An oil tank sticks up through the deck of our cooking machine and needs a hinged cover of its own. The tank is open at the top and a pump draws from it.

Datum: the hinge axis, at the middle of its length; forward is toward the user, up is z, mm. The deck's surface is at z −3. The tank reaches from 9 to 67 forward, 35 to each side, and up to z 8. Two deck lugs leave 51 between them for a 3 mm rod. A grip bar goes on the front, held by two 2.2 screws 50 apart at z 19.

The machine's big lid closes over all this. Its axis lies 31.5 behind ours and 2.5 lower, and its underside comes down to z 32. Round its middle hinge it has a pad, 72 wide at the front, which stands 4.5 behind our axis when the lid is shut and reaches down to the deck. With the lid up, an open cover leans back on this pad's edge. If the user forgets the cover open, the closing lid must push it shut and not jam on it. Opened and shut by hand; 2,000 a year.

A moulded box with 2 mm walls does the job: 75 deep, 84 wide and 27 high. It clears the tank by 3 or more on every side, and its top, at z 24, stays 8 under the lid. The height also leaves a front wall for the grip bar, whose two holes are formed by a small slide.

The rear top edge decides whether a forgotten hood jams the lid. I bevel it 22 × 12, so the closing lid meets a slope and tips the hood forward.

The knuckle is 50 long, between lugs 51 apart. Its 3.3 bore is open downward at the ends and upward in the middle, so the mould's two halves form it. A 3 mm hole in the top lets air in as the pump draws oil.

The part in FreeCAD (millimetres):

```python
"""Hood."""

import math
import FreeCAD as App
import Part
from FreeCAD import Vector

WALL = 3
DRAFT = math.tan(math.radians(1))
SHUT_OFF = math.tan(math.radians(3.5))  # lean of the edges along which cavity and core shut on each other
COVE = 1
KNUCKLE_R = 3
HINGE_ROD_D = 3
KNUCKLE_BORE = HINGE_ROD_D + 0.3
HOOD_W, HOOD_D, HOOD_H, HOOD_WALL, HOOD_KNUCKLE = 84, 75, 27, 2, 50
HOOD_BACK = 3.5
HOOD_BEVEL = (22, 12)  # on the rear edge, so that the closing lid tips an open hood shut
BAR_PITCH = 50
BAR_Z = 19
BAR_HOLE = 2.6


def tub(w, d, r, *levels, at=(0, 0)):
    """A block with round corners whose outline is set in by a given amount at each height: levels are (z, inset)."""
    x, y = w / 2 - r, d / 2 - r
    outlines = []
    for z, inset in levels:
        arcs = [
            Part.makeCircle(r - inset, Vector(at[0] + sx * x, at[1] + sy * y, z), Vector(0, 0, 1), a, a + 90)
            for sx, sy, a in ((1, 1, 0), (-1, 1, 90), (-1, -1, 180), (1, -1, 270))
        ]
        edges = []
        for arc, following in zip(arcs, arcs[1:] + arcs[:1]):
            edges += [arc, Part.makeLine(arc.Vertexes[-1].Point, following.Vertexes[0].Point)]
        outlines.append(Part.Wire(edges))
    return Part.makeLoft(outlines, True, True)


def half_bores(spans, d, way):
    """Bores along y for a hinge rod, each open upward (way 1) or downward (-1), so that no slide is needed to mould them.
    Their ends lean, as there the blades of core and cavity shut on each other."""
    tip, root = -d / 2 - 0.1, 2 * KNUCKLE_R
    start, end = spans[0][0] - 1, spans[-1][1] + 1

    def point(x, z):
        return Vector(x * way, start, z * way)

    sides = Part.makePolygon([point(-d / 2, 0), point(-d / 2 - 0.15, root), point(d / 2 + 0.15, root), point(d / 2, 0)])
    arc = Part.Arc(point(d / 2, 0), point(0, -d / 2), point(-d / 2, 0)).toShape()
    slot = Part.Face(Part.Wire(sides.Edges + [arc])).extrude(Vector(0, end - start, 0))

    lean = (root - tip) * SHUT_OFF
    slots = []
    for y0, y1 in spans:
        outline = Part.makePolygon([
            Vector(-d, y0, tip * way),
            Vector(-d, y1, tip * way),
            Vector(-d, y1 + lean, root * way),
            Vector(-d, y0 - lean, root * way),
            Vector(-d, y0, tip * way),
        ])
        slots.append(slot.common(Part.Face(outline).extrude(Vector(2 * d, 0, 0))))
    return slots


def thirds(length):
    """Spans of a knuckle's bore: open downward at both ends, upward in the middle."""
    return [(-length / 2, -length / 6), (length / 6, length / 2)], [(-length / 6, length / 6)]


HOOD_MID = (-HOOD_BACK - HOOD_D / 2, 0)


def hood_block(wall):
    """The hood's outside (wall 0) or its room."""
    top = HOOD_H - KNUCKLE_R
    block = tub(HOOD_D, HOOD_W, 4, (-KNUCKLE_R, wall), (top - wall, wall + (HOOD_H - wall) * DRAFT), at=HOOD_MID)
    if not wall:
        block = block.makeFillet(1, [e for e in block.Edges if e.CenterOfMass.z > top - 0.01])

    # everything above the bevel goes
    slope = Vector(HOOD_BEVEL[0], 0, -HOOD_BEVEL[1])
    outward = Vector(HOOD_BEVEL[1], 0, HOOD_BEVEL[0]).normalize()
    ridge = Vector(-HOOD_BACK - HOOD_BEVEL[0], -HOOD_W, top) - outward * wall
    low, high = ridge + slope * 2, ridge - slope
    outline = Part.makePolygon([high, low, low + outward * HOOD_H, high + outward * HOOD_H, high])
    block = block.cut(Part.Face(outline).extrude(Vector(0, 2 * HOOD_W, 0)))

    if wall:
        # all edges around the ceiling and the bevel
        block = block.makeFillet(COVE, [e for e in block.Edges if e.BoundBox.ZMin > 0])
    return block


top = HOOD_H - KNUCKLE_R
hood = hood_block(0).cut(hood_block(HOOD_WALL))

# hinge barrel and its foot in the rear wall
y = -HOOD_KNUCKLE / 2
foot = Part.makePolygon([
    Vector(-KNUCKLE_R, y, 0),
    Vector(-HOOD_BACK - 1, y, 0),
    Vector(-HOOD_BACK - 1, y, -KNUCKLE_R),
    Vector(0, y, -KNUCKLE_R),
])
barrel = Part.Arc(Vector(0, y, -KNUCKLE_R), Vector(KNUCKLE_R, y, 0), Vector(-KNUCKLE_R, y, 0)).toShape()
knuckle = Part.Face(Part.Wire(foot.Edges + [barrel])).extrude(Vector(0, HOOD_KNUCKLE, 0))
hood = hood.fuse(knuckle).removeSplitter()

below, above = thirds(HOOD_KNUCKLE)
for slot in half_bores(below, KNUCKLE_BORE, -1) + half_bores(above, KNUCKLE_BORE, 1):
    hood = hood.cut(slot)

hood = hood.cut(Part.makeCylinder(3 / 2, WALL, Vector(-HOOD_BACK - HOOD_BEVEL[0] - 4, 0, top - WALL)))  # vents the oil tank
for s in (-1, 1):
    hood = hood.cut(Part.makeCylinder(BAR_HOLE / 2, 8, Vector(-HOOD_BACK - HOOD_D - 4, s * BAR_PITCH / 2, BAR_Z), Vector(1, 0, 0)))

result = hood.removeSplitter()
Part.show(result)
```
